This carrier holds four planets of an excavator's final drive and stands still, passing their reaction to a fixed spindle. Positions are outboard from the spindle's end face.

- Spindle: 56-tooth, module 4, 20° spline, 232 mm over its tips, from -30 to -8 mm.
- Planets: 128.4 mm across, 80 mm wide, 96 mm from the axis, starting at 28.2 mm, with a 2 mm washer at each end; they run on 60 mm pins, each held by an 8 mm spring pin that is driven in from the carrier's outside at 15 mm.
- Sun: on the axis, with a thrust washer 76 mm across whose back lies at 24 mm. The motor's 52 mm drive sleeve passes through.
- Next carrier: a 104 mm boss reaches in to 114 mm; its web starts at 128 mm.
- Room: 306 mm in diameter inside the turning ring gear; screw heads end at -48 mm.
- Torque: 40.7 kN m, both ways.
- It must be lifted out for repairs.
- 3,000 a year, in gear oil.

Each planet pin is loaded with 40.7 kN m / 0.096 m / 4 = 106 kN, too much to leave one end free. So the carrier is a cage: a 26 mm web and a 15.6 mm cheek, joined by four posts, hold both ends of every pin. Sand casting forms this cage, and GJS-600 is a stronger grade of ductile iron for the load.

The windows are 140 mm wide and 84.4 mm long, so planet and washers slide in from the side with 0.4 mm of end play. The pin bores stop 4 mm short of the web's back, which stops the pins there.

A collar reaches back over the spindle with 23 mm of teeth. They see 40.7 kN m / (112 mm × 56 × 7.2 mm × 22 mm) = 41 MPa. The web closes one end of these teeth, so an 8 mm relief lets the cutter run out.

The outside is 292 mm, 7 mm clear of the ring gear. Two M12 threads in the posts serve for lifting.

CAD program (CadQuery, mm):

```python
"""Output carrier. The teeth in its collar end in a relief, into which their cutter runs out.

z = 0 is the web's face toward the planets, 26 mm outboard of the spindle's end face; z runs inboard, toward the spindle.
"""

from math import acos, cos, degrees, pi, radians, sin, tan
import cadquery as cq

M12_D, M12_PITCH = 12, 1.75
PLANET2 = (4, 30, 0.05)  # module, teeth, shift
SPINDLE_SPLINE = (4, 56, 0)
PIN_R = 30
WASHER_T = 2
END_PLAY = 0.4

# Stage 2
ANGLES = (45, 135, 225, 315)
CENTRES = 96
CAGES, CAGE_W = 2, 40
WEB = 26
CHEEK = 15.6
CARRIER_R = 146
PIN_TOP = 22

STUB_BOSS_R = 52
SUN_WASHER_R = 38
SUN_RECESS = 2
COLLAR_H = 57
SPLINE_RELIEF = 8
LIFT_R = 126
CROSS_PIN_Z = 11
CROSS_PIN_D = 8
SLEEVE_R = 26


def polar(r, angle):
    return (r * cos(radians(angle)), r * sin(radians(angle)))


def tip_r(module, teeth, shift):
    return module * (teeth / 2 + shift + 1)


def root_r(module, teeth, shift):
    return module * (teeth / 2 + shift - 1.25)


def spline_bore_r(module, teeth, shift):
    return root_r(module, teeth, shift) + 0.45 * module


def flank(module, teeth, shift, backlash, inner, outer, shares=(0, 0.45, 1)):
    """Radius and half angle of a tooth, at places up its involute."""
    pitch, pressure = module * teeth / 2, radians(20)
    base = pitch * cos(pressure)
    half = (module * (pi / 2 + 2 * shift * tan(pressure)) - backlash) / (2 * pitch) + tan(pressure) - pressure
    radii = [inner + (outer - inner) * share for share in shares]
    return [(r, degrees(half - tan(a := acos(min(1, base / r))) + a)) for r in radii]


def tooth_corners(teeth, side):
    return [polar(r, 360 * k / teeth + way * a) for k in range(teeth) for way in (-1, 1) for r, a in side[::-way]]


def toothed_bore(module, teeth, shift, play=0.1):
    """Corners of the cut for an inner spline that takes this wheel."""
    inner = spline_bore_r(module, teeth, shift)
    outer = tip_r(module, teeth, shift) + 0.1 * module
    return tooth_corners(teeth, flank(module, teeth, shift, -play, inner, outer))


WINDOW = CAGES * CAGE_W + 2 * WASHER_T + END_PLAY
WINDOW_CORNER, WINDOW_FLOOR = 10, 20
WINDOW_WIDTH = 2 * round(tip_r(*PLANET2) + 6)

CHEEK2_R = STUB_BOSS_R + 3
COLLAR_BORE_R = spline_bore_r(*SPINDLE_SPLINE) - 0.2
RELIEF_R = tip_r(*SPINDLE_SPLINE) + 2
CARRIER2_END = -WINDOW - CHEEK
COLLAR_TEETH = WEB + SPLINE_RELIEF
CARRIER2_SECTION = [
    (SUN_WASHER_R + 0.3, 0), (SUN_WASHER_R + 0.3, SUN_RECESS), (SLEEVE_R + 2, SUN_RECESS), (SLEEVE_R + 2, WEB), (RELIEF_R, WEB), (RELIEF_R, COLLAR_TEETH),
    (COLLAR_BORE_R, COLLAR_TEETH), (COLLAR_BORE_R, COLLAR_H), (CARRIER_R, COLLAR_H), (CARRIER_R, CARRIER2_END), (CHEEK2_R, CARRIER2_END), (CHEEK2_R, 0)]

# Turned body, with its two outer rims chamfered
cage = (
    cq.Workplane("XZ")
    .polyline(CARRIER2_SECTION).close()
    .revolve(360, (0, 0, 0), (0, 1, 0))
    .edges(cq.selectors.RadiusNthSelector(-1)).chamfer(1)
)

# Planet windows
opening = (
    cq.Workplane("YZ", origin=(WINDOW_FLOOR, 0, -WINDOW / 2))
    .rect(WINDOW_WIDTH, WINDOW)
    .extrude(CARRIER_R)
    .edges("|X").fillet(WINDOW_CORNER)
)
for angle in ANGLES:
    cage = cage.cut(opening.rotate((0, 0, 0), (0, 0, 1), angle))

# Collar teeth
broach = (
    cq.Workplane("XY", origin=(0, 0, COLLAR_TEETH))
    .polyline(toothed_bore(*SPINDLE_SPLINE)).close()
    .extrude(COLLAR_H)
)
cage = cage.cut(broach)

# Planet pin bores and their cross pins
pins = (
    cq.Workplane("XY", origin=(0, 0, CARRIER2_END))
    .pushPoints([polar(CENTRES, a) for a in ANGLES])
    .circle(PIN_R)
    .extrude(PIN_TOP - CARRIER2_END)
)
cage = cage.cut(pins)

cross_pin = (
    cq.Workplane("YZ", origin=(CARRIER_R, 0, CROSS_PIN_Z))
    .circle(CROSS_PIN_D / 2)
    .extrude(-(CARRIER_R - CENTRES - PIN_R + 2))
)
for angle in ANGLES:
    cage = cage.cut(cross_pin.rotate((0, 0, 0), (0, 0, 1), angle))

# Tapped lifting holes
thread_depth = 24
for d, depth in ((M12_D - M12_PITCH, thread_depth + 2.5 * M12_PITCH), (M12_D, thread_depth)):
    lifting = (
        cq.Workplane("XY", origin=(0, 0, CARRIER2_END))
        .pushPoints([(LIFT_R, 0), (-LIFT_R, 0)])
        .circle(d / 2)
        .extrude(depth)
    )
    cage = cage.cut(lifting)

result = cage
```
